Thirty of these a year: the first link of a robot finger, from the knuckle drive to the outer joint. The origin is the knuckle axis at mid-thickness of the hub; x runs along the finger, z along both joint axes, pointing away from the drive.

At the knuckle it sits on a 24 mm output flange at z −3, with a 10 mm pilot 1.5 high, three M3 threads (60, 180, 300°) and a 2 mm dowel (120°) on a 19 circle. The drive's case behind the flange has a 20 mm radius.

At x 60 the next link turns from 0 to 125° on two 4 × 8 × 3 ball bearings, rated 140 N static. Its hub is 7 long, centred on z 0; on the +z side the joint pin's collar, 6.5 across, adds 0.5. From that hub an 8.8 wide neck runs to the fingertip and a 9.2 wide lever points back at 144° to it, both 6 thick.

A two-part cover is clamped on by M2 screws at x 25.5 and 36.5. The pad lies 60 beyond the outer joint and may take 20 N sideways. Torque peaks at 1.27 N m.

Sideways load sizes this link. The bearings sit as far apart as a slim finger allows: in a fork 14.6 mm wide, their centres are 11.6 mm apart and each takes 20 × 60 / 11.6 = 103 N of its 140. The fork's 7.6 mm gap leaves the next link's hub 0.3 mm a side. The pin's collar reaches 0.2 mm into the cheek, where the 7 mm bore under the bearing clears it by 0.25 mm all round.

The hub is 6 mm thick. At its rim, with the finger straight, stress is 20 × 106 / (14.3 × 6² / 6) = 25 MPa, about half what printed PA12 bears. From there the arm thickens to the fork's full width. On the drive's side it starts to do so only at 20.8 mm, clear of the case.

The slot's floor is roof-shaped, one slope for the lever and one for the bent link's neck.

Powder printing gives this shape without tools. It does not give bearing fits, so the seats are milled to size, 0.06 mm under the bearing, and the dowel's hole is reamed.

CAD program (build123d, mm):

```python
"""Proximal link."""

from math import cos, radians, sin, tan
from build123d import *

PROXIMAL = 60
LEVER_ANGLE = 144
CASE_D = 40
FLANGE_PILOT_D = 10
FLANGE_PILOT_H = 1.5
FLANGE_PCD = 19
DOWEL_ANGLE, DOWEL_HOLE = 120, 2.05
LINK_T, CRANK_T, HUB_D = 6, 5, 28
ROOT_W = 12.6
ARM_W, FORK_W, FORK_GAP, FORK_FROM, FORK_FLOOR = 10.8, 14.6, 7.6, 33, 4.7  # from FORK_FROM on, the arm is as thick as its fork
PIVOT_BEARING, BEARING_LAND = (4, 8, 3), 7  # MR84ZZ, 140 N static, one in each cheek of the fork
SLEEVE_FROM = 21.8
SLEEVE_TO = 67
SLEEVE_SCREWS = (25.5, 36.5)
CLEARANCE = {2: 2.4, 2.5: 2.9, 3: 3.4, 4: 4.5}
SUNK_HEAD = 2.24  # ISO 10642 head, in diameters
PRINT_PLAY, PRESS = 0.35, 0.06  # at a printed pilot; a press fit in nylon
CUT, KEEP = Mode.SUBTRACT, Mode.INTERSECT
UP = (Align.CENTER, Align.CENTER, Align.MIN)


def barrel(d, start, end, mode=Mode.ADD):
    """A cylinder along the local z, at each of the current locations."""
    with Locations((0, 0, min(start, end))):
        Cylinder(d / 2, abs(end - start), align=UP, mode=mode)


def lead_in(d, size=0.3):
    """Chamfers the mouth of a hole that runs down from the current locations."""
    with Locations((0, 0, -size)):
        Cone(d / 2, d / 2 + size, size, align=UP, mode=CUT)


def seat(d, depth):
    barrel(d, -depth, 0, CUT)
    lead_in(d)


def sunk_hole(m, depth, below=0.0):
    """For a countersunk head that lies flush, or so far below the face."""
    if below:
        barrel(SUNK_HEAD * m + 0.2, -below, 0, CUT)
    with Locations((0, 0, -below)):
        CounterSinkHole(CLEARANCE[m] / 2, SUNK_HEAD * m / 2, depth - below, 90)


def facing(origin, z_dir, x_dir=None):
    return Plane(origin, x_dir=x_dir, z_dir=z_dir).location


def polar(r, angle):
    return r * cos(radians(angle)), r * sin(radians(angle))


def hub_holes(thick):
    """Pilot seat, dowel hole and three countersinks for an output flange under the hub."""
    with Locations(facing((0, 0, -thick / 2), (0, 0, -1))):
        seat(FLANGE_PILOT_D + PRINT_PLAY, FLANGE_PILOT_H + 0.3)
    with Locations((0, 0, thick / 2)):
        seat(FLANGE_PILOT_D, 1.2)
        with PolarLocations(FLANGE_PCD / 2, 3, 60):
            sunk_hole(3, thick, thick - CRANK_T)
        with Locations(polar(FLANGE_PCD / 2, DOWEL_ANGLE)):
            barrel(DOWEL_HOLE, -thick, 0, CUT)


def make_arm(grow, inner_from):
    """The proximal link's arm; grow would add room for the cover, and is 0 here. It thickens from the hub's rim on the outer side, and from inner_from toward the actuator."""
    half, root, end = FORK_W / 2 + grow, LINK_T / 2 + grow, PROXIMAL + ARM_W / 2 + grow
    side = [(HUB_D / 2, ROOT_W / 2 + grow), (SLEEVE_FROM + grow, ROOT_W / 2 + grow), (SLEEVE_FROM + 2 + grow, ARM_W / 2), (PROXIMAL + grow, ARM_W / 2)]
    fork = [(FORK_FROM, half), (end - 0.9, half), (end + 0.2, half - 1.1)]
    with BuildPart() as arm:
        with BuildSketch():
            Polygon(*[(x, -y) for x, y in side], *side[::-1], align=None)
            with Locations((PROXIMAL + grow, 0)):
                Circle(ARM_W / 2)
        extrude(amount=FORK_W, both=True)
        with BuildSketch(Plane.XZ):
            Polygon((0, root), (0, -root), (inner_from, -root), *[(x, -z) for x, z in fork], *fork[::-1], (HUB_D / 2, root), align=None)
        extrude(amount=ROOT_W, both=True, mode=KEEP)
    return arm.part


apex, slope = PROXIMAL - FORK_FLOOR / sin(radians(LEVER_ANGLE)), tan(radians(LEVER_ANGLE))
with BuildPart() as link:
    with BuildSketch() as outline:
        Circle(HUB_D / 2)
        Rectangle(SLEEVE_FROM, ROOT_W, align=(Align.MIN, Align.CENTER))
        fillet([v for v in outline.vertices() if 5 < v.X < HUB_D / 2], 12)
    extrude(amount=LINK_T / 2, both=True)
    add(make_arm(0, CASE_D / 2 + 0.8))
    with BuildSketch():  # slot: its roof-shaped floor clears the lever and the neck
        Polygon((apex + ARM_W / slope, -ARM_W), (SLEEVE_TO, -ARM_W), (SLEEVE_TO, ARM_W), (apex + ARM_W / slope, ARM_W), (apex, 0), align=None)
    extrude(amount=FORK_GAP / 2, both=True, mode=CUT)
    with Locations(*[facing((PROXIMAL, 0, s * FORK_W / 2), (0, 0, s)) for s in (-1, 1)]):
        seat(PIVOT_BEARING[1] - PRESS, PIVOT_BEARING[2])
        barrel(BEARING_LAND, -FORK_W / 2, 0, CUT)
    with Locations(*[facing((x, 0, 0), (0, 1, 0)) for x in SLEEVE_SCREWS]):
        barrel(CLEARANCE[2], -ARM_W, ARM_W, CUT)
    hub_holes(LINK_T)

result = link.part
```
